One side of a roller's vibrator housing has no motor and must be closed against clay and stones, while keeping in 300 g of fluid grease. 1,000 a year. Datum: shaft axis and the housing's milled sealing face, y up.

The face is 134 wide. It has an opening 101 across on the axis and a pocket 40 across at y −112, where grease collects. Grease must be let out there through our standard G1/4 plug, whose thread is 10 long. M8 threads are at (±44, 62), (±54, −56) and (±44, −174).

The shaft's end stops 2.5 below the face. A travel motor's end stands 23 above it on the axis, and upright webs stand 72 to either side. The housing shakes at 41 Hz with 1.4 mm of amplitude, about 9 g, and pressure inside is slight.

The plug sets the thickness. Its thread is 10 long, so a plate of 11 holds all of it and nothing pokes into the pocket. That is also stiff enough to stay flat between six bolts and shrug off stones, and it leaves 12 to the motor.

The outline follows the sealing face: 132 wide, from y 74 down to −204, narrowing at the foot, with corners of radius 20. It stays 6 clear of the webs. The six M8 holes lie outside both openings, so no bolt needs a seal of its own.

It is laser-cut S355, faced on the side that seals, since rolled plate isn't flat enough for a film of sealant. The inside stays plain, because the shaft ends short of it. The drain thread at y −112 opens straight into the pocket where the grease gathers. The outside is powder coated against wet clay.

The model, in CadQuery:

```python
"""Blank cover. Closes the side of the vibrator housing that has no motor; its plug lets the grease out."""

import cadquery as cq

CLEAR = {3: 3.4, 4: 4.5, 5: 5.5, 6: 6.6, 8: 9, 10: 11, 12: 13.5, 16: 17.5}  # clearance holes
PAD_HALF = 67
GEAR_MODULE = 2
GEAR_TEETH = 56
MOTOR_DROP = GEAR_MODULE * GEAR_TEETH
GEAR_CASE_BOLTS = [(44, 62), (54, -56), (44, -174)]
PORT = 13.157


def mirrored(points):
    """A half outline or hole pattern with its other half, about x = 0."""
    return [*points, *[(-x, y) for x, y in points[::-1] if x]]


MOTOR_AT = (0, -MOTOR_DROP)
COVER_BOLTS = mirrored(GEAR_CASE_BOLTS)
LOBE = [(PAD_HALF - 1, 74), (PAD_HALF - 1, -178), (36, -204)]  # half the cover's outline, which follows the sealing face

BLANK_T = 11

cover = (
    cq.Workplane("XY")
    .polyline(mirrored(LOBE))
    .close()
    .extrude(BLANK_T)
    .edges("|Z")
    .fillet(20)
    .faces(">Z")
    .workplane(origin=(0, 0, 0))
    .pushPoints(COVER_BOLTS)
    .hole(CLEAR[8])
    .faces(">Z")
    .workplane(origin=(0, 0, 0))
    .pushPoints([MOTOR_AT])
    .hole(PORT)
)

result = cover
```
